- This is the top of a hinged hood over a machine's work space. Two hoods stand back to back, and each is lifted by hand.
- Datum: the hinge axis, with x = 0 in the middle, y to the rear, z up.
- The hood spans x ±750 and opens by 20°. The other hood's hinge lies 70 mm behind, and both may be open at once.
- Front: it meets a flat face that leans back 37° from upright and passes through y −792 at z −112.
- Sides: the machine's side walls lean inward at their tops, from x 748 z −127 to x 706 z −71.
- Middle: a window's hinge bar, 370 mm wide, needs a flat underside at z −48.
- Two hinge arms carry the roof at x ±330.
- Two gas springs hold the hood up. Each pushes with 55 N, give or take 40 N of friction, at x ±718, y −400, z −125, on a lug that is welded under the roof from x ±669 to ±714.
- Load: its own weight, the push of the gas springs, and about 50 N from a hand at the front.
- Indoors; 400 a year.

A hand lifts this piece, so weight matters: in 2 mm aluminium, with a 4 mm rib, it comes to about 7.4 kg, and in steel of those thicknesses to 22 kg. It is one laser-cut sheet with six bends, and a flat rib that is welded under it.

The outer facets run parallel to the leaning side walls, 8 mm clear of them. From there the roof climbs to two crests at x ±286, z 28, and drops to a flat land at z −46, whose underside takes the hinge bar. The 74 mm between crest and land stiffens the roof from front to rear. It does nothing for the 420 mm that overhang each arm sideways, and there the sheet alone would be too soft: the upward 48 N of a gas spring, 388 mm outside the arm, would bend the full depth of flat 2 mm sheet by about 26 mm, and the face steadies only its front edge. So a cross rib of 4 mm aluminium is welded under the roof from lug to lug at y −400, notched over the arms, with its lower edge at z −78. It goes in from below once the arms and lugs are on, and its ends are cut to the slant of the lugs, to be welded to them. The rib adds 0.84 kg, and brings the bend down to about 3 mm. While a hand pulls the hood shut, friction raises the 48 N to 83 N, and the bend to about 5 mm; without the rib it would be 45 mm.

Each facet's front edge is cut at its own angle to meet the leaning face. For 5 mm beside each bend the edge stays square, so that no bend crosses a slanted edge. Within 1 mm more it steps forward to the face, and follows it from there; on the land it lies at y −742.3. A straight edge from bend to bend would stand off the face: on the flat land by 2.6 mm over its whole width, and on the outer facets by up to 3.6 mm, which is too wide a gap to weld in 2 mm sheet. Now only the short notches beside the bends stay open, by up to 3.6 mm, and the weld skips them.

The rear edge lies 25 mm behind the hinge. Opened by 20°, the crest's rear corner swings to 33.1 mm, and almost 4 mm stay free between the hoods. With the edge at 27 mm the corner would swing to 34.95 mm, only 0.05 mm short of the midline between the hoods. Paint and play in the hinges would use that up, and two open hoods would touch.

The part in FreeCAD (millimetres):

```python
"""Hood roof."""

import math
import FreeCAD as App
import Part
from FreeCAD import Vector

HOOD_T = 2
HOOD_BACK = 25
ROOF = [(750, -112), (695, -40), (286, 28), (207, -46)]  # right half of its section
# Right half of the cross rib: its end follows the lug, a notch clears the arm, and its top edge lies within the sheet
HOOD_RIB = [(677.5, -78), (668, -36.5), (333.5, 19.1), (333.5, -8), (326.5, -8), (326.5, 20.3), (286, 27), (207, -47)]
HOOD_RIB_Y = (-402, -398)
FACE_Y = -792
FACE_LEAN = 37
Y = Vector(0, 1, 0)
Z = Vector(0, 0, 1)


def outline(*points):
    """A polygon through (u, v), drawn in the XZ plane; a third number rounds that corner."""
    corners = [Vector(p[0], 0, p[1]) for p in points]
    bends = []  # start, middle and end of the arc at each corner
    for k, (p, c) in enumerate(zip(points, corners)):
        radius = p[2] if len(p) > 2 else 0
        if not radius:
            bends.append((c, None, c))
            continue
        back = (corners[k - 1] - c).normalize()
        ahead = (corners[(k + 1) % len(corners)] - c).normalize()
        half = back.getAngle(ahead) / 2
        setback = radius / math.tan(half)
        middle = c + (back + ahead).normalize() * (radius / math.sin(half) - radius)
        bends.append((c + back * setback, middle, c + ahead * setback))
    edges = []
    for k, (start, middle, end) in enumerate(bends):
        if middle is not None:
            edges.append(Part.Arc(start, middle, end).toShape())
        edges.append(Part.LineSegment(end, bends[(k + 1) % len(bends)][0]).toShape())
    return Part.Face(Part.Wire(edges))


def both_ways(*half):
    """The corners of a shape that is symmetric about u = 0, from those of its right half."""
    return [*half, *[(-p[0], *p[1:]) for p in reversed(half) if p[0]]]


def folded(t, r, *points):
    """Section of a bent sheet: one face runs through the points, the metal lies to its left, r is the inner radius."""
    line = [Vector(u, v, 0) for u, v in points]
    ways = [(b - a).normalize() for a, b in zip(line, line[1:])]
    near, far = [], []
    for k, p in enumerate(line):
        before, after = ways[max(k - 1, 0)], ways[min(k, len(ways) - 1)]
        turn = before.cross(after).z
        q = p + Z.cross(before + after) * (t / (1 + before.dot(after)))
        radii = (0, 0) if abs(turn) < 1e-6 else (r + t, r) if turn > 0 else (r, r + t)
        near.append((p.x, p.y, radii[0]))
        far.append((q.x, q.y, radii[1]))
    return outline(*near, *reversed(far))


def pad(face, start, end):
    """Extrudes a face in the XZ plane between two stations on the Y axis."""
    return face.translated(Y * min(start, end)).extrude(Y * abs(end - start))


def face_depth(z):
    """Where the leaning face of a hood lies at that height."""
    return FACE_Y + (z - ROOF[0][1]) * math.tan(math.radians(FACE_LEAN))


def make_hood_roof():
    """One folded sheet, with a cross rib welded under it. The front edge of each facet is cut to meet the leaning face."""
    corners = [Vector(x, 0, z) for x, z in both_ways(*ROOF)]
    lands = [0, *[5] * (len(corners) - 2), 0]  # the edge is square where it crosses a bend, and meets the face 1 mm further on
    rises = [[(b - a).normalize().z for b in corners[max(k - 1, 0):k + 2] if b != a] for k, a in enumerate(corners)]
    fronts = [face_depth(c.z + land * max(0, *rise)) for c, land, rise in zip(corners, lands, rises)]
    roof = pad(folded(HOOD_T, HOOD_T, *[(c.x, c.z) for c in corners]), FACE_Y - 5, HOOD_BACK)
    roof = roof.fuse(pad(outline(*both_ways(*HOOD_RIB)), *HOOD_RIB_Y)).removeSplitter()
    for k, (a, b) in enumerate(zip(corners, corners[1:])):
        along, length = (b - a).normalize(), (b - a).Length
        normal = along.cross(Y)
        start, end = lands[k], length - lands[k + 1]
        meets = [(u, face_depth((a + along * u).z)) for u in (start + 1, end - 1)]
        edge = [(-1.5, fronts[k]), (start, fronts[k]), *meets, (end, fronts[k + 1]), (length + 1.5, fronts[k + 1])]
        edge += [(length + 1.5, FACE_Y - 9), (-1.5, FACE_Y - 9)]
        base = a - normal * (2 * HOOD_T)
        points = [base + along * u + Y * v for u, v in edge]
        waste = Part.Face(Part.makePolygon(points + points[:1])).extrude(normal * (4 * HOOD_T))
        roof = roof.cut(waste)
    return roof.removeSplitter()


result = make_hood_roof()
Part.show(result)
```
